- Links a wafer robot's elbow to its wrist. In mm: X from the elbow axis to the wrist, Z up from the lower bearing's inner ring.
- Inner ring: 13.8 outside; fixed shields start at 14.2. The forearm stands on the ring only.
- Shaft: 9.99 diameter, to be gripped without play. Its collar presses down with 60 N at Z 42.
- Clevis: floor Z 0.5, roof Z 44.5, side wall 24.5 from the axis. The forearm must lift 1.5 and leave sideways. Keys reach it from +Y.
- Wrist tang: 15 wide, 3 thick, underside Z 24.5, ending at X 292. 3 mm dowel, kept in this part, at X 314; M4 screws from above at X 302 and 326.
- Plate on the tang: 15 x 4.5, X 288.9 to 333.5, to lie flush.
- Load: 5 N at X 314, sinking 0.2 at most.
- High vacuum; 300 a year.

Tang and plate together are 7.5 mm thick, so the tip has a channel 7.5 mm deep and 16 mm wide, open at the end. A 5 mm floor holds thread inserts and the dowel, which makes the bar 12.5 mm deep and 18.8 mm wide.

Under 5 N its last 200 mm bends 0.06 mm, and the whole forearm about 0.09 mm. Aluminium 6061 is stiff enough and light. I mill it from stress-relieved plate and leave it solid, as a closed hollow would trap gas.

The root is 36 mm deep for a long grip on the shaft. A boss 13.5 mm across and 6 mm high stands on the inner ring and misses the shields. A 1.5 mm slit behind the bore is closed by two M4 screws with heads sunk on +Y. The root's top is at Z 42, so lifting by 1.5 mm still leaves 1 mm below the roof.

CAD program (build123d, mm):

```python
"""Right forearm. Cranked forearm along +X, with a slit clamp at its root and the tang channel at its tip. Screw heads on +Y.
Origin: on the elbow axis, at the root's underside, which is 6 mm above the inner ring: the brief's Z is 6 more than Z here."""

from build123d import *

PIN_D = 3
PIN_HOLE = PIN_D - 0.02  # reamed under size: the dowels are pressed in
LEAD_IN = 0.5
EDGE_BREAK = 0.3
CORNER = 0.5  # radius of the tip's corners
ARM_LENGTH = 333.5
ARM_WIDTH = 18.8
ROOT_DEPTH = 36
BAR_DEPTH = 12.5
BAR_RISE = 13.5
LOWER_RAMP, LOWER_BLEND = (55, 70), 6.5
UPPER_RAMP, UPPER_BLEND = (72, 115.5), 20
TAIL_LENGTH, TAIL_RADIUS = 16, 2
SLIT = 1.5
BOSS_D, BOSS_HEIGHT = 13.5, 6  # under the root: it stands on the lower inner ring only
ROOT_SCREW_X, ROOT_SCREW_PITCH = -9.5, 18
ROOT_CBORE_D, ROOT_CBORE_DEPTH = 8, 4.4
BAR_TOP = BAR_RISE + BAR_DEPTH
ROOT_SCREWS = [(ROOT_SCREW_X, (ROOT_DEPTH + way * ROOT_SCREW_PITCH) / 2) for way in (-1, 1)]
CHANNEL_LENGTH = 45
CHANNEL_WIDTH = 16
CHANNEL_DEPTH = 7.5
CHANNEL_RADIUS = 3.2
TIP_SCREW_END = 7.5
TIP_SCREW_PITCH = 24
FLOOR_Z = BAR_TOP - CHANNEL_DEPTH
TANG_PIN_X = ARM_LENGTH - TIP_SCREW_END - TIP_SCREW_PITCH / 2
PLATE_SCREWS = [(way * TIP_SCREW_PITCH / 2, 0) for way in (-1, 1)]
TIP_SCREWS = [(TANG_PIN_X + x, y) for x, y in PLATE_SCREWS]
BEARING_BORE = 10
M4 = {"d": 4, "pitch": 0.7, "clear": 4.5, "insert": 4.9, "head": 7, "key": 3}
ARM_PROFILE = [
    (-TAIL_LENGTH, 0, TAIL_RADIUS),
    (LOWER_RAMP[0], 0, LOWER_BLEND),
    (LOWER_RAMP[1], BAR_RISE, LOWER_BLEND),
    (ARM_LENGTH, BAR_RISE, CORNER),
    (ARM_LENGTH, BAR_TOP, CORNER),
    (UPPER_RAMP[1], BAR_TOP, UPPER_BLEND),
    (UPPER_RAMP[0], ROOT_DEPTH, UPPER_BLEND),
    (-TAIL_LENGTH, ROOT_DEPTH, TAIL_RADIUS),
]
DOWN = (Align.CENTER, Align.CENTER, Align.MAX)


def outline(corners, plane=Plane.XY):
    """A sketch through the corners, each rounded by its radius."""
    with BuildSketch() as sketch:
        Polygon(*[(x, y) for x, y, _ in corners], align=None)
        for x, y, radius in corners:
            if radius:
                fillet(sketch.vertices().sort_by_distance((x, y, 0))[0], radius)
    return plane * sketch.sketch


def rims(part, diameter, z):
    """The round edges of that diameter at height z."""
    return [e for e in part.edges().filter_by(GeomType.CIRCLE) if abs(2 * e.radius - diameter) < 1e-3 and abs(e.arc_center.Z - z) < 1e-3]


with BuildPart() as arm:
    extrude(outline(ARM_PROFILE, Plane.XZ), ARM_WIDTH / 2, both=True)
    chamfer([e for side in arm.faces().filter_by(Axis.Y) for e in side.edges()], EDGE_BREAK)
    # Channel, open at the end
    with BuildSketch(Plane.XY.offset(FLOOR_Z)):
        with Locations((ARM_LENGTH, 0)):
            RectangleRounded(2 * CHANNEL_LENGTH, CHANNEL_WIDTH, CHANNEL_RADIUS)
    extrude(amount=CHANNEL_DEPTH, mode=Mode.SUBTRACT)
    with Locations(*[(x, y, FLOOR_Z) for x, y in TIP_SCREWS]):
        Hole(M4["insert"] / 2)
    with Locations((TANG_PIN_X, 0, FLOOR_Z)):
        Hole(PIN_HOLE / 2)
    chamfer([rim for d in (M4["insert"], PIN_HOLE) for z in (BAR_RISE, FLOOR_Z) for rim in rims(arm, d, z)], EDGE_BREAK)
    # Boss and shaft bore
    Cylinder(BOSS_D / 2, BOSS_HEIGHT, align=DOWN)
    with Locations((0, 0, ROOT_DEPTH)):
        Hole(BEARING_BORE / 2)
    chamfer(rims(arm, BEARING_BORE, ROOT_DEPTH), LEAD_IN)
    chamfer(rims(arm, BEARING_BORE, -BOSS_HEIGHT) + rims(arm, BOSS_D, -BOSS_HEIGHT), EDGE_BREAK)
    # Clamp: counterbores in one jaw, threads in the other, and the slit between them
    with Locations(*[Plane((x, ARM_WIDTH / 2, z), z_dir=(0, 1, 0)) for x, z in ROOT_SCREWS]):
        CounterBoreHole(M4["clear"] / 2, ROOT_CBORE_D / 2, ROOT_CBORE_DEPTH, ARM_WIDTH / 2)
    with Locations(*[Plane((x, -ARM_WIDTH / 2, z), z_dir=(0, -1, 0)) for x, z in ROOT_SCREWS]):
        CounterSinkHole(M4["insert"] / 2, M4["insert"] / 2 + EDGE_BREAK, ARM_WIDTH / 2, 90)
    with Locations((0, 0, -BOSS_HEIGHT)):
        Box(TAIL_LENGTH, SLIT, BOSS_HEIGHT + ROOT_DEPTH, align=(Align.MAX, Align.CENTER, Align.MIN), mode=Mode.SUBTRACT)

result = arm.part
```
